One side of a robot arm's hinge. It carries the joint's bearing and the anchor of the link that drives the joint. Datum: the joint's axis at the plate's inner face; "along" points to the anchor.

- Two 608 bearings (8 × 22 × 7 mm), at 0 and 30 mm along. Inner rings stand on 12 mm bosses that reach 1.5 mm past the inner face.
- The moving yoke runs 0.5 mm inside that face.
- One long edge, 21 mm from the line of the bearings, takes a saddle from 4 to 55 mm along. Its M3 screws come in at 9, 30 and 45, 5.5 mm from the inner face. They reach 10 mm deep, the middle one 6. Tapered dowels (4.4 mm, 2.5 high) at 16 and 39, 4.5 mm from the inner face.
- A cover may be screwed outside, at 4 and 51 along, ±16 across.
- Link force at stall: 530 N.
- 120 a year, room temperature.

Two bearings and a screwed edge fit in a flat plate. I print it in PLA, lying flat with the seats upward, so that the link's force stays in the layers.

The plate is 9 mm thick. The seats are 7.5 deep and leave a 1.5 mm lip with a 19 mm bore, which holds the outer ring and lets the boss through. They are milled to 21.94 mm. At 530 N the seat pressure is 530 / (22 × 7) = 3.4 MPa, and 8 mm of plastic stands between the seats.

The outline is a 21 mm radius round the joint and runs straight to 55 mm along, so the edge backs the whole saddle. The end pilots go 11 mm in. The middle one stands right over the anchor's bearing and goes 7, which leaves 3 mm above the seat. Sockets for the dowels lie between the screws. Four pilots for the cover go right through.

The model, in CadQuery:

```python
"""Link plate. The joint's axis is x, with the plate's inner face at x = 34; "along" runs at 45 degrees, between +y and +z."""

import math
import cadquery as cq

M3_PILOT = 2.5
RACE = 22
RACE_LIP = 19
SEAT = RACE - 0.06
LEAD_IN, GAP = 0.5, 0.3
DOWEL_D, DOWEL_TIP, DOWEL_H, PUSH_FIT = 4.4, 3.6, 2.5, 0.1  # printed tapered dowels locate the screwed joints
LEAN, ANCHOR = 45, 30  # side plates slope up and back; the link's anchor lies along them
PLATE_IN, PLATE_T, PLATE_R, PLATE_END, LIP_T = 34, 9, 21, 55, 1.5
PLATE_HOLES = [(a, w) for a in (4, 51) for w in (-16, 16)]
SADDLE_T = 6
EDGE_X = 39.5
EDGE_SCREWS = (9, 30, 45)
EDGE_DOWELS = (16, 39)


def slant(along, across):
    """(y, z) of a place on a side plate."""
    c, s = math.cos(math.radians(LEAN)), math.sin(math.radians(LEAN))
    return along * c - across * s, along * s + across * c


PLATE_OUT = PLATE_IN + PLATE_T
bearings = (0, ANCHOR)

# The outer face, in (along, across), and the long upper edge, in (x, along)
outer_face = cq.Plane((PLATE_OUT, 0, 0), (0, *slant(1, 0)), (1, 0, 0))
upper_edge = cq.Plane((0, *slant(0, PLATE_R)), (1, 0, 0), (0, *slant(0, 1)))


def pilots(places, length):
    """Pilot holes for thread-forming screws of that length, which pass through the saddle first."""
    return (
        cq.Workplane(upper_edge)
        .pushPoints([(EDGE_X, a) for a in places])
        .circle(M3_PILOT / 2)
        .extrude(-(length + 1 - SADDLE_T))
    )


# Round about the joint, with two bevelled corners at its far end
plate = (
    cq.Workplane(outer_face)
    .moveTo(0, PLATE_R)
    .threePointArc((-PLATE_R, 0), (0, -PLATE_R))
    .lineTo(PLATE_END - 1.5, -PLATE_R)
    .lineTo(PLATE_END, 1.5 - PLATE_R)
    .lineTo(PLATE_END, PLATE_R - 1.5)
    .lineTo(PLATE_END - 1.5, PLATE_R)
    .close()
    .extrude(-PLATE_T)
    .faces(">X")
    .edges()
    .chamfer(0.8)
)

# Bearing seats with a lead-in, and a smaller bore behind their shoulder
plate = (
    plate.pushPoints([(a, 0) for a in bearings])
    .cboreHole(RACE_LIP, SEAT, PLATE_T - LIP_T)
    .faces(">X")
    .edges(cq.selectors.RadiusNthSelector(0))
    .chamfer(LEAD_IN)
    .pushPoints(PLATE_HOLES)
    .hole(M3_PILOT)
)

plate = plate.cut(pilots(EDGE_SCREWS[::2], 16)).cut(pilots(EDGE_SCREWS[1:2], 12))

# Sockets that take the saddle's tapered dowels
socket = cq.Solid.makeCone(
    DOWEL_D / 2 + PUSH_FIT,
    DOWEL_TIP / 2 + PUSH_FIT,
    DOWEL_H + GAP,
    cq.Vector(0, 0, 0),
    cq.Vector(0, 0, -1),
)
sockets = (
    cq.Workplane(upper_edge)
    .pushPoints([(PLATE_IN + PLATE_T / 2, a) for a in EDGE_DOWELS])
    .eachpoint(lambda loc: socket.moved(loc), True)
)
plate = plate.cut(sockets)

result = plate
```
